Where two pieces of a robot arm are coupled, two keys are pushed in from the side, and a band round the joint has to keep them in and dust out. Its seat is 118 mm across and 3 mm wide, starting at the coupling face; two key slots, 5 mm wide and 2.6 deep from that face, open through it, and the keys end 1 mm below its surface. The mating piece has the same two slots on its side of the face, open through its own rim. A fitter must be able to turn the band back by hand at each slot, the narrower piece beside it is 120 to 122 mm across, a trace of grease may reach it, and 500 are needed a year.

NBR stretches enough to be turned back at the slots and stands grease. The band is a flat ring, so it can be laser-cut from 3 mm sheet, and 500 a year need no mould.

The sheet's thickness becomes the band's width. At 3 mm it fills the seat and covers the 2.6 mm deep slots in it completely, and with them half of each key's end, which keeps the keys in. Alone it would not keep all dust out: the other half of each keyway, 5 by 2.6 mm in the mating piece, lies beyond the band and would stay open. So once the keys are in, the coupling is tight and the band is back on its seat, the fitter fills that half flush with silicone sealant, which can be picked out again to draw the key. It is a neutral-curing one, as the acetic kind can corrode the key and its slot.

The bore is cut to 116.4 mm, 1.6 under the seat. That 1.4% of stretch holds the band in place without glue. The ring is 3 mm thick radially, 122.4 mm across as cut. On its seat it grows to about 124, so it stands 1 to 2 mm proud of the narrower piece beside it, where a finger can catch its edge.

The model, in CadQuery:

```python
"""Large band."""

import cadquery as cq

BAND_W = 3
LARGE_D = 122


def ring(bore, d, length):
    return cq.Workplane("XY").circle(d / 2).circle(bore / 2).extrude(length)


# The sealant in the mating piece's half of each keyway goes in at assembly, and is not drawn
result = ring(LARGE_D - 5.6, LARGE_D + 0.4, BAND_W)
```
